A 2.3 kg battery pack lies on a 50 mm wide aluminium tray inside a rescue buoy that is thrown into the water. A stop at each end must keep it from sliding; allow 20 g, or about 450 N, along the tray. Datum is the pack's end face and the tray's top. The tray has two 4.5 mm holes, 19.5 mm either side of its centre line and 17 mm beyond the pack's nominal end. Pack lengths vary by a millimetre or so. At the plug end, connectors begin 34 mm above the tray and must stay free. The unit slides into a foam pocket 53 mm wide. The space is dry but may be damp. With four in each buoy, 2,400 are needed a year.

An angle does this job, and 2,400 a year suit a laser-cut blank with a single bend. I choose 5052-H32 sheet, 3 mm thick, which bends at R3 without cracking and stands damp air.

The upright is as wide as the tray, 50 mm, and 24 mm high, which leaves 10 mm under the connectors. If the pack pressed only on its top edge, the moment would be 450 x 22.5 = 10,100 N mm. The foot is weakest across its two slots, where 41 mm of width give a section modulus of 41 x 3² / 6 = 61.5 mm³. The stress there is 164 MPa, below the sheet's yield of about 190 MPa. The pack really bears lower down.

The foot points away from the pack and is 26 mm long overall, with R3 corners. Its two holes are slots, 4.5 mm wide with 3 mm of travel, so the stop is pushed against the pack before the screws are tightened.

The model, in CadQuery:

```python
"""Pack stop. An angle that is set against each end of the pack, y = 0; the plugs lie above it."""

import cadquery as cq

CLEAR = {3: 3.4, 4: 4.5, 5: 5.5}
PACK_W = 50
TRAY_SCREW_X = 19.5
STOP_T, STOP_BEND_R, STOP_L, STOP_H, STOP_SCREW, STOP_SETTING = 3, 3, 26, 24, 17, 3
STOP_BEND = STOP_BEND_R + STOP_T

slots = (
    cq.Workplane("XY")
    .pushPoints([(hand * TRAY_SCREW_X, -STOP_SCREW) for hand in (-1, 1)])
    .slot2D(STOP_SETTING + CLEAR[4], CLEAR[4], 90)
    .extrude(STOP_T)
)

stop = (
    cq.Workplane("YZ")
    .moveTo(-STOP_L, 0)
    .lineTo(-STOP_BEND, 0)
    .tangentArcPoint((0, STOP_BEND), relative=False)
    .lineTo(0, STOP_H)
    .lineTo(-STOP_T, STOP_H)
    .lineTo(-STOP_T, STOP_BEND)
    .tangentArcPoint((-STOP_BEND, STOP_T), relative=False)
    .lineTo(-STOP_L, STOP_T)
    .close()
    .extrude(PACK_W / 2, both=True)
    .faces("<Y")
    .edges("|Z")
    .fillet(STOP_T)
    .cut(slots)
)

result = stop
```
